To see the sky, a drone's satellite antenna must stand above the canopy. This part holds it up. Heights are from the floor of the socket in which the part stands.
- The socket is 8.2 mm wide and 22 mm deep. An M3 screw crosses it at 10 mm.
- The antenna weighs 45 g. A collar below it, with an 8.1 mm bore and 14 mm long, is glued on.
- The canopy's top is at 67 mm; the antenna's underside must be at least 15 mm higher, and no higher than 120 mm.
- The antenna contains a compass, so the part must not be magnetic.
- Landings shake it with 8 g.
- It stands in rain and spray drift.
- 300 are made a year.

Socket and collar both call for an 8 mm outside, which leaves length, wall and material to settle.

Steel would disturb the compass, so I take 6061 aluminium tube, anodised against the spray. At 90 mm long it puts the antenna's underside 23 mm above the canopy. A longer mast would only add sway.

The wall is 1 mm. At 8 g the antenna pulls sideways with 3.5 N, about 76 mm above the socket's mouth. That is 0.27 N m on a section modulus of 34 mm³, or 8 MPa, which is negligible.

The tube is sawn to length and drilled in a jig: one 3.2 mm hole straight through, 10 mm from the lower end, for the M3 screw. It lies inside the socket, below the section that bends.

The model, in OpenSCAD:

```openscad
// Mast.

$fn = 96;

MAST_D = 8;
MAST_WALL = 1;
MAST_L = 90;
MAST_BOLT = 10;
MAST_BOLT_D = 3.2;
eps = 0.01;


module tube(d, bore, length) {
    linear_extrude(length)
        difference() {
            circle(d = d);
            circle(d = bore);
        }
}


difference() {
    tube(MAST_D, MAST_D - 2 * MAST_WALL, MAST_L);
    translate([0, -MAST_D / 2 - eps, MAST_BOLT])
        rotate([-90, 0, 0])
            cylinder(d = MAST_BOLT_D, h = MAST_D + 2 * eps);
}
```
